A quadcopter's headlight needs a white frame that keeps its lens in place and finishes the front of the lamp. All sizes are from the lens's centre. The lens has a shoulder of 35 x 9.6 mm, flush with the mounting face, and a pane of 33.9 x 8.5 mm that stands 0.5 mm proud; both have round ends. The pocket around it is 35.4 x 10 mm, with a small relief that reaches 18.2 mm up and must be covered. The mounting face is 13.4 mm wide and ends in a half circle 20 mm below the centre; above, the nose fairing begins at 23 mm. The frame is glued to this face and sees only knocks from grass and the push of the lens. Plan for 5,000 a year.

A white frame with a slim lip suits moulded ABS: the colour runs through it, and it bonds well. It follows the mounting face, 13.4 mm wide and 40 mm long. Its upper edge lies 20 mm above the lens's centre, so it covers the relief with 1.8 mm to spare and stays 3 mm below the fairing.

The opening is 34.6 x 9.2 mm in front and narrows by 12 degrees a side to 34.1 x 8.7 mm at the back. There it overlaps the lens's shoulder by nearly 0.5 mm and clears the pane by 0.1 mm. The slope also frees the part from the mould and lets light out sideways.

At 1.2 mm thick it stands 0.7 mm above the pane, so grass meets the frame first. The mould parts on the back and the gate is on the upper edge, so the glued face stays flat.

CAD program (CadQuery, mm):

```python
"""Lamp bezel. The origin is on the glued back, 22 mm above the lens's centre; y runs up and z to the front."""

import cadquery as cq

LAMP_L = 42
LAMP_W = 13.4
BEZEL_T = 1.2
BEZEL_TOP = -2
LENS_Y = -22
LENS_L = 34
LENS_W = 8.6

result = (
    cq.Workplane("XY")
    .moveTo(LAMP_W / 2, BEZEL_TOP)
    .lineTo(-LAMP_W / 2, BEZEL_TOP)
    .lineTo(-LAMP_W / 2, -LAMP_L + LAMP_W / 2)
    .threePointArc((0, -LAMP_L), (LAMP_W / 2, -LAMP_L + LAMP_W / 2))
    .close()
    .extrude(BEZEL_T, taper=5)
    .faces(">Z")
    .workplane(origin=(0, LENS_Y, BEZEL_T))
    .slot2D(LENS_L + 2 * 0.3, LENS_W + 2 * 0.3, 90)
    .cutBlind(-BEZEL_T, taper=12)
)
```
